Line spool for a saltwater fly reel, 300 a year. Datum: its back face, where a cork drag ring (66 to 78 mm diameter) presses; distances run toward the crank.

It turns on two 10 × 22 × 6 mm ball bearings. The rear one sits at 1 to 7 mm and pushes the spool back against the cork with 300 N. The front one must slide between 21 and 30.2 mm.

The frame's bore is 113.2 mm up to 26.8 mm from the datum and 115.3 mm beyond. The gap may be 0.5 mm at most, and a push on the crank moves the front rim by up to 0.45 mm. From radius 42.5 outward, post heads stand up to 0.3 mm behind the datum, and the spool can move back about 0.6 mm.

Hold 180 cm³ of line with 4 mm of rim free. Two sprung 2.4 mm balls at radius 28 should click as it slips. Heat from the cork must get away.

Aluminium carries the cork's heat out into the flanges and keeps the spool light, so it is turned from 6061-T6 and anodised black. Channel, rims and both bearing seats are cut in one chucking, so the rims run true in their narrow gaps: 112.6 mm behind, 0.3 mm clear, and 114.3 mm in front, 0.5 mm clear.

The arbor is 25 mm, about 1.5 mm of wall over the bearings, and the channel is 25.8 mm wide. Filled to 4 mm below the rear rim it holds 208 cm³. The 4 mm blends at the arbor suit a round-nosed tool.

The rear bearing is pressed into 21.99 mm against a 1 mm lip that takes the thrust. The front one slides in 22.05 mm. Outside the drag face the back falls away by 0.7 mm, which keeps it off the post heads as it moves back. Both flanges thin from 2 to 1.3 mm at the rims. Thirty-six dimples, 0.2 mm deep, make the click.

The model, in CadQuery:

```python
"""Spool, built about z, which runs toward the crank; its back face, the datum, lies at z = 5.8."""

import cadquery as cq

IN = 25.4
FRAME_D = 120.7
EDGE = 0.4
RIM_EDGE = 0.2
FRAME_R = FRAME_D / 2
SPOOL_D, SPOOL_REAR_D, ARBOR_D, ARBOR_R = 114.3, 112.6, 25, 4
SPOOL_Z, SPOOL_INSIDE = 5.8, 25.8
SPOOL_T, DRAG_FACE_D, SPOOL_FLAT_D, SPOOL_TAPER = 2, 80, 40, 0.7  # the flanges thin toward their rims
DRAG_FACE_RAMP = 2  # round the drag face the back falls away, to clear the post heads at full drag
BEARING_W = 6
LIP_D, LIP_T, SPOOL_SEAT, SPOOL_BORE = 19, 1, 21.99, 22.05  # the rear bearing is pressed in, the front one slides
SPOOL_END = SPOOL_Z + 2 * SPOOL_T + SPOOL_INSIDE
REAR_BEARING_Z = SPOOL_Z + LIP_T
SEAT_Z = REAR_BEARING_Z + BEARING_W
CORK_T = 1
SEAT_T = 1
SPRING_Z = SEAT_Z + SEAT_T
PLUNGER_COLLAR_T = 0.6
BALL_STROKE = 0.6
CLICKS = 36
CLICK_R = 28
DIMPLE_BALL = 5 / 32 * IN
CLICK_DEPTH = PLUNGER_COLLAR_T + BALL_STROKE - CORK_T

rear, front = SPOOL_Z + SPOOL_T, SPOOL_END - SPOOL_T
section = (
    cq.Sketch()
    .polygon([
        (LIP_D / 2, SPOOL_Z), (DRAG_FACE_D / 2, SPOOL_Z),
        (DRAG_FACE_D / 2 + DRAG_FACE_RAMP, SPOOL_Z + SPOOL_TAPER), (SPOOL_REAR_D / 2, SPOOL_Z + SPOOL_TAPER),
        (SPOOL_REAR_D / 2, rear), (ARBOR_D / 2, rear), (ARBOR_D / 2, front), (SPOOL_D / 2, front),
        (SPOOL_D / 2, SPOOL_END - SPOOL_TAPER), (SPOOL_FLAT_D / 2, SPOOL_END), (SPOOL_BORE / 2 + EDGE, SPOOL_END),
        (SPOOL_BORE / 2, SPOOL_END - EDGE), (SPOOL_BORE / 2, SPRING_Z), (SPOOL_SEAT / 2, SEAT_Z),
        (SPOOL_SEAT / 2, REAR_BEARING_Z), (LIP_D / 2, REAR_BEARING_Z), (LIP_D / 2, SPOOL_Z),
    ])
    .vertices(cq.selectors.BoxSelector((ARBOR_D / 2 - EDGE, 0, -1), (ARBOR_D / 2 + EDGE, SPOOL_END, 1)))
    .fillet(ARBOR_R)
    .reset()
    .vertices(cq.selectors.BoxSelector((SPOOL_REAR_D / 2 - 1, 0, -1), (FRAME_R, SPOOL_END, 1)))
    .chamfer(RIM_EDGE)
    .reset()
)
spool = cq.Workplane("XZ").placeSketch(section).revolve(360, (0, 0, 0), (0, 1, 0))

# Dimples for the click
ball = cq.Workplane("XY").sphere(DIMPLE_BALL / 2).rotate((0, 0, 0), (1, 0, 0), 90).val()
dimples = (
    cq.Workplane("XY", origin=(0, 0, SPOOL_Z + CLICK_DEPTH - DIMPLE_BALL / 2))
    .polarArray(CLICK_R, 0, 360, CLICKS)
    .eachpoint(lambda loc: ball.moved(loc), useLocalCoordinates=True)
)

result = spool.cut(dimples)
```
